Each end of our robot has a welded sheet cover with an open slot for laser scanners. Your part is the slot's floor, and it also carries the cover on the frame. Origin: the robot's middle, y negative toward the nose, heights from the floor.

- Outer skirt, 2 mm sheet, welded to your edge. Its outside runs at x ±430, with a 400 mm flat nose at y −610 and facets slanting 18° between them; corner radii are 75 at the sides and 100 at the nose.
- The slot's back wall, 2 mm sheet, stands on your part. Its outside runs through (−385, −130), (−385, −350), (−267, −490), (302, −490), (366, −426) and (385, −130).
- Four 16 mm frame posts with M5 threads, tops at 150 mm: (±358, −300) and (±130, −479). A 15 mm washer bears on your part above each.
- Side panels end at y −130.
- A scanner hangs down to 156 mm.

400 a year, indoors.

The slot's floor is a flat ledge between two walls, so one laser-cut blank of 2 mm 5052 does it, in the alloy and gauge of the sheets it is welded to. Its top is then at 152 mm, 4 mm below the scanner.

The outer edge follows the inside of the skirt, 2 mm in from its face, so the weld runs along the inner corner. The inner edge follows the inner face of the back wall, which therefore stands on metal over its full thickness. The ledge ends 0.5 mm short of the side panels.

All four posts stand behind the back wall, out of the scanner's sight. Four tongues, 20 mm wide with round ends, reach in under the wall to them. That width supports the whole 15 mm washer, and each tongue has a 5.5 mm hole for its M5 stud. The cover so rests directly on the posts, and can be lifted off upward once the deck, the lift's carriage under it and the lid are off, the scanner is out with its bracket, the cover's leads are unplugged and these four points are undone.

The part in build123d (millimetres):

```python
"""Shelf. Heights from its underside, which lies 150 mm above the floor."""

import math
from build123d import *

HALF_L, HALF_W = 610, 430
NOSE, FACET = 200, 18  # half the flat nose; slant of the facets beside it
CORNER_R, NOSE_R = 75, 100
SHOULDER = HALF_L - (HALF_W - NOSE) * math.tan(math.radians(FACET))
SKIN, SEAM, FOLD_R = 2, 0.5, 2  # cover sheet, gap between covers, inner bend radius
PANEL_HALF = 130
WAIST_X, WAIST_END = 385, 350  # back wall of the scanning slot
WAIST_Y, WAIST_CORNER_X, WAIST_SCANNER = 490, 267, 64
SCANNER_X = 366
SIDE_POST = (358, 300)
END_POST = (130, 479)
CLEAR = {3: 3.4, 4: 4.5, 5: 5.5, 6: 6.6, 8: 9, 10: 11}


def four(x, y):
    return [(x, -y), (-x, -y), (x, y), (-x, y)]


def end_path(start, stop):
    """The outline round the nose, from y = -start on the left to y = -stop on the right, as corners with their radii."""
    return [(-HALF_W, -start), (-HALF_W, -SHOULDER, CORNER_R), (-NOSE, -HALF_L, NOSE_R), (NOSE, -HALF_L, NOSE_R), (HALF_W, -SHOULDER, CORNER_R), (HALF_W, -stop)]


COVER_END, FOLD = PANEL_HALF + SEAM, FOLD_R + SKIN
SKIRT_PATH = end_path(COVER_END, COVER_END)
LINER_PATH = [(-WAIST_X, -COVER_END), (-WAIST_X, -WAIST_END, FOLD), (-WAIST_CORNER_X, -WAIST_Y, FOLD), (SCANNER_X - WAIST_SCANNER, -WAIST_Y, FOLD),
              (SCANNER_X, WAIST_SCANNER - WAIST_Y, FOLD), (WAIST_X, -COVER_END)]


def shifted(path, by):
    """The same path of corners, that far to its left."""
    points, out = [Vector(*corner[:2]) for corner in path], []
    ways = [(b - a).normalized() for a, b in zip(points, points[1:])]
    for k, (corner, point) in enumerate(zip(path, points)):
        before, after = ways[max(k - 1, 0)], ways[min(k, len(ways) - 1)]
        new = point + Vector(-before.Y - after.Y, before.X + after.X) * (by / (1 + before.dot(after)))
        out.append((new.X, new.Y, *[r - by * math.copysign(1, before.cross(after).Z) for r in corner[2:]]))
    return out


def rounded(corners):
    """A closed outline through corners (x, y) or (x, y, radius)."""
    with BuildSketch() as sketch:
        with BuildLine():
            Polyline(*[corner[:2] for corner in corners], close=True)
        make_face()
        for x, y, *radius in corners:
            if radius:
                fillet(sketch.vertices().sort_by_distance((x, y, 0))[0], *radius)
    face = sketch.face()
    return Sketch([face if face.normal_at().Z > 0 else -face])


def holes(points, d):
    with Locations(*points):
        Circle(d / 2, mode=Mode.SUBTRACT)


def ledge():
    """Floor or ceiling of the scanning slot, from the liner out to the skin."""
    outer, inner = shifted(SKIRT_PATH, SKIN), shifted(LINER_PATH, SKIN)
    return rounded(outer + [(inner[-1][0], -COVER_END)] + inner[-2::-1])


sides, ends = four(*SIDE_POST)[:2], four(*END_POST)[:2]
with BuildPart() as part:
    with BuildSketch():
        add(ledge())
        with Locations(*[(x + math.copysign(15, x), y) for x, y in sides]):
            SlotCenterToCenter(30, 20)
        with Locations(*[(x, y - 15) for x, y in ends]):
            SlotCenterToCenter(30, 20, rotation=90)
        holes(sides + ends, CLEAR[5])
    extrude(amount=SKIN)

result = part.part
```
